A robot's control cabinet rides behind the arm on two steel bearers. Please design the shelf between the bearers and the cabinet, which closes the space under the cabinet's cables and ties the bearers together.

Datum: the cabinet's rear edge, on its centre line. The bearers are 50 mm square tubes, centred 325 mm to either side, and run to 638 mm forward. The cabinet is 724 mm wide, weighs 150 kg and stands on two skids directly above the bearers. Four M10 screws rise through bearer, shelf and skid, at 290 and 570 mm forward. A fitter may put 1 kN on the middle during installation. Hitting the end buffers can brake the carriage at up to 50 m/s². Air is humid with coolant. Yearly need: 200.

The cabinet's weight goes straight down from skid to bearer, so the shelf is only clamped between them there. What sizes it is the fitter's load on the free 600 mm between the bearers.

For 1 kN in the middle, a 5 mm plate sees 1,000 × 600 / 4 / 2,660 = 56 MPa on average across its depth. S235 takes this without ribs or folded edges, so the shelf stays a flat laser-cut blank, powder coated.

It measures 638 × 724 mm, as wide as the cabinet and as far forward as the bearers, with 5 mm corners. Four 11 mm holes take the M10 screws. These clamp cabinet, shelf and bearers in one joint, which also holds the 7.5 kN of a buffer stop.

The model, in CadQuery:

```python
"""Shelf, drawn in its place on the carriage: the cabinet's rear edge is at x = 902, forward is +x, and the bearers' top is at z = 430."""

import cadquery as cq

CLEAR = {3: 3.4, 4: 4.5, 5: 5.5, 6: 6.6, 8: 9, 10: 11, 12: 13.5, 16: 17.5, 20: 22, 24: 26}
DECK_TOP = 380
BEARER = 50
BEARER_X = (630, 1540)
BEARER_Y = 325
SHELF_Z, SHELF_T = DECK_TOP + BEARER, 5
SKID_H = 100
CABINET_AT = cq.Vector(902, 0, SHELF_Z + SHELF_T + SKID_H)
CAB_W = 724

SKID_XS = (CABINET_AT.x + 290, CABINET_AT.x + 570)

shelf = (
    cq.Workplane("XY", origin=(CABINET_AT.x, 0, SHELF_Z))
    .box(BEARER_X[1] - CABINET_AT.x, CAB_W, SHELF_T, centered=(False, True, False))
    .edges("|Z")
    .fillet(5)
    .faces(">Z")
    .workplane(origin=(0, 0, 0))
    .pushPoints([(x, y) for x in SKID_XS for y in (-BEARER_Y, BEARER_Y)])
    .hole(CLEAR[10])
)

result = shelf
```
